100 a year, two per machine: a small bracket that fixes the end of a router's crossmember to the inner face of an upright. The crossmember pushes it with up to 1,750 N, forward or back, at every reversal.

Take as datum the line where the upright's inner face meets the crossmember's top, at mid-width.

- Upright: 5 mm plate with a 9 mm hole, 8 mm above the datum.
- Crossmember: 12 mm plate with four 6 mm holes, at 6.5 and 20.5 mm from the upright and 9.5 mm either side of the middle.

It is a tight corner. Two guide blocks leave 30 mm between them, a guide shaft passes 24 mm above the crossmember, and the rail's base begins 34 mm from the upright, with screw heads 5 mm high on it that pass the bracket as the gantry moves. Screws can be reached only from outside the upright and from below the crossmember.

Both plates are screwed on from outside, so the threads belong in this piece, and a solid block gives them the most depth. It is 27 x 29 x 21 mm: 0.5 mm clear of each guide block, 3 mm under the shaft and 7 mm short of the rail's base, which leaves 2 mm to the screw heads.

One M8 thread, 17 mm deep, faces the upright 8 mm above the base. If friction fails, 1,750 N on its 32.8 mm² core is 53 MPa in shear. Four M5 threads, 10 mm deep, come up from the crossmember. At 9.5 mm off the middle they pass the M8 thread with 3 mm of metal between.

Threads two diameters deep hold well in aluminium 6061. The two seating faces have to be square to each other, or the screws would twist the upright. So the block is milled, and drilled and tapped from two sides. It is anodised.

CAD program (CadQuery, mm):

```python
"""Cleat.

The origin is the middle of its base, on the crossmember's top; the upright's inner face, and so the brief's datum, is at x = 13.5.
CROSS_TOP and CLEAT_BOLT_Z are heights above the bench.
"""

import cadquery as cq

PITCH = {5: 0.8, 8: 1.25}
TAP_DRILL = {5: 4.2, 8: 6.8}
CROSS_TOP = 41
CLEAT_L = 27
CLEAT_W = 29
CLEAT_H = 21
CLEAT_BOLT_Z = 49
CLEAT_SCREWS = (14, 19)


def drill_depth(d, depth):
    """A blind thread is drilled three pitches deeper."""
    return depth + 3 * PITCH[d]


def tapped_hole(d, depth):
    """A cutter up from the origin; a tapped hole's depth is that of its thread, and it keeps its drill's end."""
    r = d / 2
    core = TAP_DRILL[d] / 2
    drilled = drill_depth(d, depth)
    return (
        cq.Workplane("XZ")
        .polyline([(0, 0), (r, 0), (r, depth), (core, depth), (core, drilled), (0, drilled + 0.6 * core)])
        .close()
        .revolve(360, (0, 0, 0), (0, 1, 0))
    )


screw_hole = tapped_hole(5, 10).val()
screw_holes = (
    cq.Workplane("XY")
    .rarray(*CLEAT_SCREWS, 2, 2)
    .eachpoint(lambda loc: screw_hole.moved(loc), useLocalCoordinates=True)
)

bolt_hole = (
    tapped_hole(8, 17)
    .rotate((0, 0, 0), (0, 1, 0), -90)
    .translate((CLEAT_L / 2, 0, CLEAT_BOLT_Z - CROSS_TOP))
)

result = (
    cq.Workplane("XY")
    .box(CLEAT_L, CLEAT_W, CLEAT_H, centered=(True, True, False))
    .cut(screw_holes)
    .cut(bolt_hole)
)
```
